Two of these, one turned 180° about z, join at y = 0 as the water-cooled core of a gel tank. Sizes are from the tank's centre, z from the bench; this half lies mainly at y < 0.

- A plate 100 wide at y −21.7, overflowing at z 104, closes a buffer chamber of 60 ml or more. Seal: 4.5 mm sponge cord, squeezed 25 to 35%.
- Two clamps grip behind the sealing face at x ±46 with 37 N, standing at z 63.5.
- Coolant at 0.8 bar, one 8 mm hose per half, 12 W in all.
- The tub's side walls end at z 50.5, inner faces x ±43.5. Latch under its lip (x 55.5, underside z 47.5); release by finger, above z 102.
- M4 studs and nuts at x ±34, y 0.
- Electrode wires: one at y 0, z 33.5; one in the chamber on push rivets (2.4 holes) at x ±28.6, z 48.5.
- 6,000 a year.

ABS moulds well and welds ultrasonically, so a flat seam at y = 0 can close the water space.

The chamber is 80 mm wide and 14.7 mm deep to the plate; up to the overflow that is 73 ml. The cord's groove is 3.1 mm deep, for 27% squeeze with the plate 0.2 mm off and 31% when it touches.

A 2.5 mm wall parts buffer from coolant. Thicker would insulate more, so baffles tie the two halves instead: over 31 mm spans 0.8 bar gives about 6 MPa. They also send the water past the roof, to sweep out air. Pins and holes on four posts locate the halves.

The latch is a lever on a web 2.5 mm thick, 6.7 mm wide and 14.5 mm long. Its hook catches 1.1 mm. About 3 N on the pad, at z 107, turns it 4.5° and swings the hook out 2 mm. The pad cranks inward and rises to z 111, above the clamps' wings.

Keels under the body hold the lower wire.

CAD program (CadQuery, mm):

```python
"""Core half. The front half; the rear one is the same piece turned about Z. Each has the port of one side and the tab of the other.
Drawn as welded: a moulded ridge has melted into the flat seam, in one closed loop round the coolant and along the baffles."""

import math

import cadquery as cq

DRAFT, FINE_DRAFT = 1, 0.6
SIDES = (1, -1)
WALL = 2
TUB_X = 51
RIM_W = 4.5
RIM_Z = 50.5
WAIST_X = 45.5
CATCH_Z = 47.5
DECK_Z, DECK_Y, DECK_T, FACE_Y = 112, 17.5, 2.5, 21.5
CORNER_X, CORNER_Z, BACK_Y, FLOOR_Y = 34, 48, 14.5, 7
RECESS_R, BODY_R, GASKET_R, FLANGE_R = 6, 8, 11, 17
GROOVE_W = 4.3
GROOVE_DEPTH = 3.1
JAW_X, JAW_GROOVE_R, JAW_GROOVE_DEPTH, SLIDE_DEPTH, STOP_Z, STOP_Y = 46, 2, 1, 1.2, 63.5, 9
WATER_Y, SEAM_W, BAFFLE_Z, DUCT_X, DUCT_Z = 4.5, 3, (55, 107.5), (32.5, 21), (45, 53, 96, 105)
POST_D, POST_X, POST_Z, DOWEL_D, DOWEL_L, DOWEL_PLAY = 4.5, 15, (55, 90), 2, 2, 0.15
RIB_T, RIB_H, RIB_PITCH, RIB_Z, SIDE_RIB_Z = 1.5, 1.5, 24, (51, 96), (84, 91, 98)
HANDLE_L, HANDLE_T, HANDLE_Z = 27, 5, 121
PORT_Y, PORT_Z, PORT_END, PORT_D, PORT_BORE, BARB_D, BARB_L = 5.2, 56, 76, 8, 5.4, 9.5, 5  # barb for 8 mm hose
HOSE_STOP_D, HOSE_STOP_X = 10.5, (60.5, 62)  # leaves a neck for a 9 mm hose clip
TAB_X, TAB_T, TAB_Y, TAB_Z = 56.5, 3, 7.5, (40, 84)
TAB_WEB = 2.5
TAB_WEB_Z = 72
TAB_WEB_R = 0.5
PAD_T = 2.5
PAD_Z = 111
HOOK = 1.1
HOOK_GAP = 0.6
CORE_PLAY = 0.4
POLE_X = 34
NUT_REACH, NUT_Y, NUT_Z = 4.15, 3.65, (105, 109)  # pocket for an M4 nut
WIRE_D = 0.25
WIRE_BEND = 1.4
SLEEVE_D = 1.6
ANODE_Z = 33.5
KEEL_Z = 31.3
EYE_D = 1
VENT_Y = 5
GUARD_X = 38
GUARD_Y = 2.5
GUARD_Z = 46
FEED_Y = 15
RIVET_X = 28.6
RIVET_Z = 48.5
RIVET_L = 5
RIVET_HEAD = 5.5
RIVET_HOLE = 2.4
WASHER_BORE = 4.3
NOTCH_W = 80
RIM_X = TUB_X + RIM_W
BODY_X, FLANGE_X = CORNER_X + BODY_R, CORNER_X + FLANGE_R
WIRE_X = RIVET_X + WIRE_BEND


def seam_plane(y):
    """Workplane parallel to the seam, at a depth y in front of it."""
    return cq.Workplane("XZ", origin=(0, -y, 0))


def drafted(points, start, end, radius=0, corners=(0, 0)):
    """Drafted extrusion between two depths, with sharp inner corners. Those between two heights are rounded first."""
    outline = cq.Wire.makePolygon([cq.Vector(x, -start, z) for x, z in points], close=True)
    if radius:
        outline = outline.fillet(radius, [v for v in outline.Vertices() if corners[0] < v.Z < corners[1]])
    length = start - end
    top = outline.offset2D(-length * math.tan(math.radians(FINE_DRAFT)), "intersection")[0]
    return cq.Workplane(obj=cq.Solid.makeLoft([outline, top.moved(cq.Location((0, length, 0)))], True))


def u_shape(y, radius, top):
    x = CORNER_X + radius
    return (
        seam_plane(y)
        .moveTo(-x, top)
        .lineTo(-x, CORNER_Z)
        .tangentArcPoint((radius, -radius))
        .lineTo(CORNER_X, CORNER_Z - radius)
        .tangentArcPoint((radius, radius))
        .lineTo(x, top)
        .close()
    )


def water_outline():
    """The coolant cavity, which keeps clear of the two nut pockets."""
    x, top, r = BODY_X - SEAM_W, DECK_Z - SEAM_W, BODY_R - SEAM_W
    nut_x, nut_z, nut_r = POLE_X - NUT_REACH - SEAM_W, NUT_Z[0] - SEAM_W, SEAM_W + 1
    return (
        seam_plane(0)
        .moveTo(-nut_x, top)
        .lineTo(-nut_x, nut_z + nut_r)
        .tangentArcPoint((-nut_r, -nut_r))
        .lineTo(-x, nut_z)
        .lineTo(-x, CORNER_Z)
        .tangentArcPoint((r, -r))
        .lineTo(CORNER_X, CORNER_Z - r)
        .tangentArcPoint((r, r))
        .lineTo(x, nut_z)
        .lineTo(nut_x + nut_r, nut_z)
        .tangentArcPoint((-nut_r, nut_r))
        .lineTo(nut_x, top)
        .close()
    )


def baffles(width):
    """Two walls make narrow ducts from the ports to the cavity's roof, so that the outflow sweeps the air out; a third sends the water down between them. Gaps over it and under the others vent and drain."""
    points = [(RIVET_X, DUCT_Z[0]), (DUCT_X[0], DUCT_Z[1]), (DUCT_X[0], DUCT_Z[2]), (DUCT_X[1], DUCT_Z[2]), (DUCT_X[1], DUCT_Z[3])]
    line = cq.Wire.makePolygon([cq.Vector(x, -WATER_Y, z) for x, z in points]).fillet(4)
    sections = [
        line.offset2D(width / 2 - y * math.tan(math.radians(DRAFT)))[0].moved(cq.Location((0, y, 0)))
        for y in (0, WATER_Y)
    ]
    duct = cq.Workplane(obj=cq.Solid.makeLoft(sections, True))
    middle = (
        seam_plane(WATER_Y)
        .center(0, sum(BAFFLE_Z) / 2)
        .slot2D(BAFFLE_Z[1] - BAFFLE_Z[0], width, 90)
        .extrude(-WATER_Y, taper=DRAFT)
    )
    return middle.union(duct).union(duct.mirror("YZ"))


def core_blank():
    """Flange and body of a core half, uncored; the deck falls away from the seam."""
    flange = u_shape(BACK_Y, FLANGE_R, DECK_Z + 1).extrude(FACE_Y - BACK_Y, taper=DRAFT)
    body = u_shape(BACK_Y, BODY_R, DECK_Z + 1).extrude(-BACK_Y, taper=DRAFT)
    above = (
        cq.Workplane("XY")
        .box(3 * FLANGE_X, 3 * FACE_Y, 5, centered=(True, True, False))
        .rotate((0, 0, 0), (1, 0, 0), FINE_DRAFT)
        .translate((0, 0, DECK_Z))
    )
    return flange.union(body).cut(above)


def port_bore():
    """The port's bore, and a pocket that cores the block between port and flange."""
    pocket = (
        cq.Workplane("YZ", origin=(PORT_END, 2.1 - BACK_Y, PORT_Z))
        .placeSketch(cq.Sketch().rect(3.6, PORT_D - 2.5).vertices().fillet(1))
        .extrude(BODY_X + 0.5 - PORT_END, taper=FINE_DRAFT)
    )
    bore = (
        cq.Workplane("YZ", origin=(PORT_END, -PORT_Y, PORT_Z))
        .circle(PORT_BORE / 2)
        .extrude(CORNER_X - PORT_END, taper=FINE_DRAFT)
    )
    return pocket.union(bore)


def release_tab():
    """A lever on a web. Its top cranks inward and rises to a pad that a finger reaches over the clamps' wings: pressing it swings the hook from under the tub's lip."""
    outer, hook_x, hook_z, pad, crank = TAB_X + TAB_T, RIM_X - HOOK, CATCH_Z - HOOK_GAP, FLANGE_X - PAD_T, TAB_Z[1] - TAB_T
    outline = [(TAB_X, hook_z), (hook_x, hook_z), (hook_x, hook_z - 1), (TAB_X, TAB_Z[0]), (outer, TAB_Z[0]), (outer, TAB_Z[1]),
               (FLANGE_X, TAB_Z[1]), (FLANGE_X, PAD_Z - 1), (FLANGE_X - 1, PAD_Z), (pad, PAD_Z), (pad, crank), (TAB_X, crank)]
    lever = drafted([(-x, z) for x, z in outline], TAB_Y, -TAB_Y, 1, (crank - 1, TAB_Z[1] + 1))

    # the web is rooted in its own half over all its width
    middle = -(BODY_X + TAB_X) / 2
    a, b = (TAB_X - BODY_X + 2) / 2, (TAB_X - BODY_X + 0.6) / 2
    h, root = TAB_WEB / 2, TAB_WEB / 2 + 2 * TAB_WEB_R
    web_outline = [(-a, -root), (-b, -root), (-b, -h), (b, -h), (b, -root), (a, -root),
                   (a, root), (b, root), (b, h), (-b, h), (-b, root), (-a, root)]
    web = drafted([(middle + x, TAB_WEB_Z + z) for x, z in web_outline], TAB_Y, SLEEVE_D / 2,
                  TAB_WEB_R, (TAB_WEB_Z - h - 0.1, TAB_WEB_Z + h + 0.1))

    # room for the other half's port and its collar
    w, d = (HOSE_STOP_D + 3) / 2, (HOSE_STOP_D + 0.8) / 2
    narrow = w - 2 * d / math.tan(math.radians(88))
    notch = (
        cq.Workplane("YZ", origin=(-TAB_X + 1, PORT_Y, PORT_Z - 0.7))
        .polyline([(d, -w), (d, w), (-d, narrow), (-d, -narrow)])
        .close()
        .extrude(-TAB_T - 2)
        .edges("|X and <Y")
        .fillet(3)
    )
    return lever.union(web).cut(notch)


half = core_blank()

# upper buffer chamber; the deck has a filling gap, and notches in its edge that pinch the sleeves far from the terminals
chamber = (
    u_shape(FACE_Y, RECESS_R, DECK_Z - DECK_T)
    .extrude(FLOOR_Y - FACE_Y, taper=FINE_DRAFT)
    .faces(">Y")
    .edges()
    .fillet(1)
)
half = half.cut(chamber)
for y, width, x in ((DECK_Y, NOTCH_W - 1, [0]), (FEED_Y, SLEEVE_D - 0.2, [-WIRE_X, WIRE_X])):
    mouth = width + 2 * (FACE_Y - y) * math.tan(math.radians(DRAFT))
    half = half.cut(
        seam_plane(FACE_Y)
        .pushPoints([(v, DECK_Z) for v in x])
        .rect(mouth, 4 * DECK_T)
        .extrude(y - FACE_Y, taper=DRAFT)
    )
for x, top in ((-RIB_PITCH, RIB_Z[1]), (0, DECK_Z - 1), (RIB_PITCH, RIB_Z[1])):
    half = half.union(
        seam_plane(FLOOR_Y)
        .center(x, (RIB_Z[0] + top) / 2)
        .slot2D(top - RIB_Z[0], RIB_T, 90)
        .extrude(RIB_H)
    )

# gasket groove
groove = u_shape(FACE_Y, GASKET_R + GROOVE_W / 2, DECK_Z + 1).extrude(-GROOVE_DEPTH)
groove = groove.cut(u_shape(FACE_Y, GASKET_R - GROOVE_W / 2, DECK_Z + 1).extrude(-GROOVE_DEPTH))
half = half.cut(groove)

# hose port, tied to the flange; a collar keeps the hose off the tab
r, neck = PORT_D / 2, PORT_END - BARB_L
half = half.union(
    cq.Workplane("XY", origin=(0, -PORT_Y, PORT_Z))
    .polyline([
        (CORNER_X - WALL, 0), (PORT_END, 0), (PORT_END, r - 0.2), (neck + 1.2, BARB_D / 2), (neck + 0.3, BARB_D / 2), (neck, r),
        (HOSE_STOP_X[1], r), (HOSE_STOP_X[1], HOSE_STOP_D / 2), (HOSE_STOP_X[0], HOSE_STOP_D / 2), (HOSE_STOP_X[0], r),
        (CORNER_X - WALL, r),
    ])
    .close()
    .revolve(360, (0, 0, 0), (1, 0, 0))
)
half = half.union(
    cq.Workplane("YZ", origin=(BODY_X - 1, 0, 0))
    .polyline([(-BACK_Y, PORT_Z - r - 0.2), (-PORT_Y, PORT_Z - r), (-PORT_Y, PORT_Z + r), (-BACK_Y, PORT_Z + r + 0.2)])
    .close()
    .extrude(FLANGE_X - BODY_X + 1)
)

# clamp stops; ribs that guide the anode's sleeve and, at the top, stop the tabs; seats that stand on the tub's side walls
for y, x1, thick, spots in ((STOP_Y, FLANGE_X, WALL, [(s, STOP_Z - WALL) for s in SIDES]),
                            (SLEEVE_D / 2, BODY_X + RIB_H, RIB_T, [(s, z + 2 * s) for s in SIDES for z in SIDE_RIB_Z] + [(s, PAD_Z - RIB_T) for s in SIDES]),
                            (SLEEVE_D / 4, WAIST_X, RIB_T, [(s, RIM_Z) for s in SIDES])):
    half = half.union(
        seam_plane(BACK_Y)
        .pushPoints([(s * (BODY_X - 1 + x1) / 2, z + thick / 2) for s, z in spots])
        .rect(x1 - BODY_X + 1, thick)
        .extrude(y - BACK_Y, taper=FINE_DRAFT)
    )

# clamp grooves
half = half.cut(
    cq.Workplane("XY", origin=(0, JAW_GROOVE_R - JAW_GROOVE_DEPTH - BACK_Y, STOP_Z))
    .rarray(2 * JAW_X, 1, 2, 1)
    .circle(JAW_GROOVE_R)
    .extrude(DECK_Z - STOP_Z)
)

# way out for the slide behind the tab's web
half = half.cut(
    cq.Workplane("XY")
    .box(FLANGE_R, 2 * SLIDE_DEPTH, TAB_WEB + 2 * TAB_WEB_R)
    .translate((-JAW_X - FLANGE_R / 2, -BACK_Y, TAB_WEB_Z))
)

# sloping guards shield the anode's corners, and centre the core between the tub's side walls
x = WAIST_X - WALL - CORE_PLAY
guard = drafted(
    [(CORNER_X, KEEL_Z), (GUARD_X, KEEL_Z), (x, GUARD_Z), (x, RIM_Z + 1), (x - WALL, RIM_Z + 1), (x - WALL, GUARD_Z),
     (GUARD_X - RIB_T, KEEL_Z + WALL), (CORNER_X, KEEL_Z + WALL)],
    BACK_Y, GUARD_Y,
)
half = half.union(guard).union(guard.mirror("YZ"))

# three keels with an eye for the anode, and above it a vent for air and oxygen
for top, y in ((CORNER_Z - BODY_R + 1, VENT_Y), (2 * ANODE_Z - KEEL_Z, 0)):
    half = half.union(
        seam_plane(BACK_Y)
        .center(0, (KEEL_Z + top) / 2)
        .rarray(CORNER_X, 1, 3, 1)
        .rect(WALL, top - KEEL_Z)
        .extrude(y - BACK_Y, taper=FINE_DRAFT)
    )
half = half.cut(cq.Workplane("YZ", origin=(0, 0, ANODE_Z)).circle(EYE_D / 2).extrude(BODY_X, both=True))

# half the handle
half = half.union(
    cq.Workplane("XY", origin=(0, -HANDLE_T / 4, DECK_Z - 1))
    .box(HANDLE_L, HANDLE_T / 2, HANDLE_Z - DECK_Z + 1, centered=(True, True, False))
    .edges("|Z and <Y")
    .fillet(2)
    .faces(">Z")
    .edges("not >Y")
    .fillet(1)
)

# coolant cavity with its baffles, two bosses for the rivets, and four posts whose dowels locate the halves
half = half.cut(water_outline().extrude(WATER_Y, taper=DRAFT))
half = half.union(baffles(RIB_T))
half = half.union(
    seam_plane(WATER_Y)
    .pushPoints([(s * POST_X, z) for s in SIDES for z in POST_Z])
    .circle(POST_D / 2)
    .extrude(-WATER_Y, taper=DRAFT)
)
half = half.union(
    seam_plane(WATER_Y)
    .pushPoints([(s * RIVET_X, RIVET_Z) for s in SIDES])
    .circle(RIVET_HEAD / 2)
    .extrude(-WATER_Y, taper=DRAFT)
)
half = half.union(
    seam_plane(0)
    .pushPoints([(POST_X, z) for z in POST_Z])
    .circle(DOWEL_D / 2)
    .extrude(-DOWEL_L, taper=DRAFT)
)
half = half.cut(
    seam_plane(0)
    .pushPoints([(-POST_X, z) for z in POST_Z])
    .circle((DOWEL_D + DOWEL_PLAY) / 2)
    .extrude(DOWEL_L + 3 * DOWEL_PLAY, taper=DRAFT)
)
half = half.cut(port_bore())
rivets = [(s * RIVET_X, RIVET_Z) for s in SIDES]
half = half.union(seam_plane(FLOOR_Y).pushPoints(rivets).circle(RIVET_HEAD / 2).extrude((SLEEVE_D - WIRE_D) / 2))
half = half.cut(seam_plane(FLOOR_Y).pushPoints(rivets).circle(RIVET_HOLE / 2).extrude(RIVET_L, both=True))

# nut pockets and stud holes
half = half.cut(
    seam_plane(0)
    .center(0, sum(NUT_Z) / 2)
    .rarray(2 * BODY_X, 1, 2, 1)
    .rect(2 * (BODY_X - POLE_X + NUT_REACH), NUT_Z[1] - NUT_Z[0])
    .extrude(NUT_Y, taper=FINE_DRAFT)
)
half = half.cut(
    cq.Workplane("XY", origin=(0, 0, NUT_Z[1] - 1))
    .rarray(2 * POLE_X, 1, 2, 1)
    .circle(WASHER_BORE / 2)
    .extrude(DECK_Z)
)

result = half.union(release_tab())
```
